Design the cover over the wire opening on top of a servo motor. It also anchors the power lead, which leaves toward the front.

Datum: the opening's middle on the motor's flat, x across, y to the rear, z up. The opening is 12 x 9. The flat is 44 wide and has M3 threads at (±13.5, -8.5); a flush seam crosses it at y = 8. An earth lug is screwed down at (-12, 0), 4 high, reaching back to y = 7.4. Two splices, 3.5 across and 6.5 long, must fit at x over 8.

Under the rim goes a rubber gasket, 1.5 thick, squeezed to 1.2. The lead is 7.1 thick, with a rubber grommet 13 wide and 5 long, then a crimped hexagonal ferrule, 8.6 across flats and 4 long. Someone may pull it with 100 N.

200 V class wiring inside, splash outside. Stay within 20 above the flat. 20,000 a year.

Live wiring calls for an insulating, flame-retardant cover, so it is moulded in PBT-GF30 V0, with 2 mm walls, 1.4 round the screw pockets, and drafted sides.

The footprint is 36 x 32, which covers the lug and the seam. The ferrule sets the height: with the lead's axis 4.4 above the rim, its upper corner reaches 9.4, under a ceiling at 9.8, so the cap is 11.8 high. On its squeezed gasket that is 13 above the flat.

The lead passes an arch, 9 wide, in the front wall. Behind the grommet's place stands a rib, and behind that a box, with walls of about 1.5, holds the ferrule with 0.1 to 0.2 play a side. A 100 N pull bears on some 14 mm² of rib, or 7 MPa, and shouldn't reach the wires. The box also stops push and twist.

Two open side pockets bring the screw heads down to a 2.5 floor, so that short M3 screws do.

The model, in CadQuery:

```python
"""Power cap. Its origin is the middle of its front edge, at the rim: 21 ahead of the opening's middle and 1.2 above the flat."""

import math
import cadquery as cq

CLEARANCE_HOLE = {3: 3.4, 4: 4.5}
LEAD_D = 7.1
FERRULE = (8.6, 4, 6.4)  # a hexagon crimped into the lead's jacket: across flats, long, bore
CAP_W = 36
CAP_L = 32
CAP_H = 11.8
CAP_SHOULDER = 4.9
CAP_TOP_W = 30
CAP_TOP_L = 24
CAP_WALL = 2
CAP_DRAFT = 2
CAP_SCREW_X = 13.5
CAP_SCREW_Y = 12.5
CAP_POCKET_W = 7
CAP_FLOOR = 2.5
CAP_LEAD_Z = 4.4
CAP_GROMMET = (13, 5)  # wide, long
CAP_RIB_T = 1.5
FERRULE_PLAY = 0.1  # a side
CAP_EDGE_R = 0.7


def tan(degrees):
    return math.tan(math.radians(degrees))


def cap_block(inset):
    """The power cap's outside, or with an inset its room."""
    lean = CAP_SHOULDER * tan(CAP_DRAFT)
    levels = [(0, CAP_W, 0, CAP_L), (CAP_SHOULDER - inset * 0.4, CAP_W - 2 * lean, lean, CAP_L - lean), (CAP_H - inset, CAP_TOP_W + inset * 0.6, 3 * lean, CAP_TOP_L + inset * 0.5)]
    sections = [
        cq.Sketch()
        .rect(width - 2 * inset, rear - front - 2 * inset)
        .vertices()
        .fillet(0.8)
        .moved(cq.Location((0, (front + rear) / 2, z)))
        for z, width, front, rear in levels
    ]
    block = cq.Workplane("XY").placeSketch(*sections).loft(ruled=True)
    if not inset:
        block = block.edges(">Z").fillet(CAP_EDGE_R)
    return block


def cap_pockets(z, grow, taper):
    """The two open pockets for the cap's screws."""
    width = CAP_POCKET_W + 2 * grow
    return (
        cq.Workplane("XY", origin=(0, 0, z))
        .pushPoints([(-CAP_SCREW_X - CAP_W / 4, CAP_SCREW_Y), (CAP_SCREW_X + CAP_W / 4, CAP_SCREW_Y)])
        .slot2D(CAP_W / 2 + width, width)
        .extrude(CAP_H, taper=taper)
    )


def lead_gate(width, front, rear):
    """An arch round the power lead, open below."""
    return (
        cq.Workplane("XZ", origin=(0, front, 0))
        .moveTo(-width / 2, CAP_LEAD_Z)
        .lineTo(-width / 2 - 0.2, 0)
        .lineTo(width / 2 + 0.2, 0)
        .lineTo(width / 2, CAP_LEAD_Z)
        .threePointArc((0, CAP_LEAD_Z + width / 2), (-width / 2, CAP_LEAD_Z))
        .close()
        .extrude(front - rear)
    )


CAP_GATE_W = LEAD_D + 1.9
CAP_RIB_Y = CAP_WALL + CAP_GROMMET[1] + 0.5
FERRULE_Y = CAP_RIB_Y + CAP_RIB_T + FERRULE_PLAY
ANCHOR_END = FERRULE_Y + FERRULE[1] + FERRULE_PLAY + CAP_RIB_T


def cap_room():
    """What the core forms inside the power cap."""
    pocket = (FERRULE[0] + 2 * FERRULE_PLAY + 0.2, FERRULE[1] + 2 * FERRULE_PLAY + 0.2)  # at the rim; it narrows with the draft
    # a rib behind the grommet, and behind that a box that holds the lead's ferrule against pull, push and twist
    rib_rear = CAP_RIB_Y + CAP_RIB_T - 0.1
    box_x = pocket[0] / 2 + CAP_RIB_T
    rim, top = [
        [
            (-CAP_W / 2 - grow, CAP_RIB_Y - grow),
            (CAP_W / 2 + grow, CAP_RIB_Y - grow),
            (CAP_W / 2 + grow, rib_rear + grow),
            (box_x + grow, rib_rear + grow),
            (box_x + grow, ANCHOR_END + grow),
            (-box_x - grow, ANCHOR_END + grow),
            (-box_x - grow, rib_rear + grow),
            (-CAP_W / 2 - grow, rib_rear + grow),
        ]
        for grow in (0, CAP_H * tan(0.6))
    ]
    anchor = (
        cq.Workplane("XY")
        .polyline(rim)
        .close()
        .workplane(offset=CAP_H)
        .polyline(top)
        .close()
        .loft(ruled=True)
    )
    ferrule_pocket = (
        cq.Workplane("XY")
        .center(0, FERRULE_Y + FERRULE[1] / 2)
        .rect(*pocket)
        .extrude(CAP_H - CAP_WALL, taper=0.6)
    )
    return (
        cap_block(CAP_WALL)
        .cut(cap_pockets(0, 1.4, -1))
        .cut(anchor)
        .union(ferrule_pocket)
        .union(lead_gate(CAP_GATE_W, -1, CAP_WALL + 1))
        .union(lead_gate(LEAD_D + 0.2, CAP_WALL + 1, ANCHOR_END + 1))
    )


cap = (
    cap_block(0)
    .cut(cap_room())
    .cut(cap_pockets(CAP_FLOOR, 0, -1))
    .copyWorkplane(cq.Workplane("XY", origin=(0, 0, CAP_FLOOR)))
    .pushPoints([(-CAP_SCREW_X, CAP_SCREW_Y), (CAP_SCREW_X, CAP_SCREW_Y)])
    .hole(CLEARANCE_HOLE[3], CAP_FLOOR)
)

result = cap
```
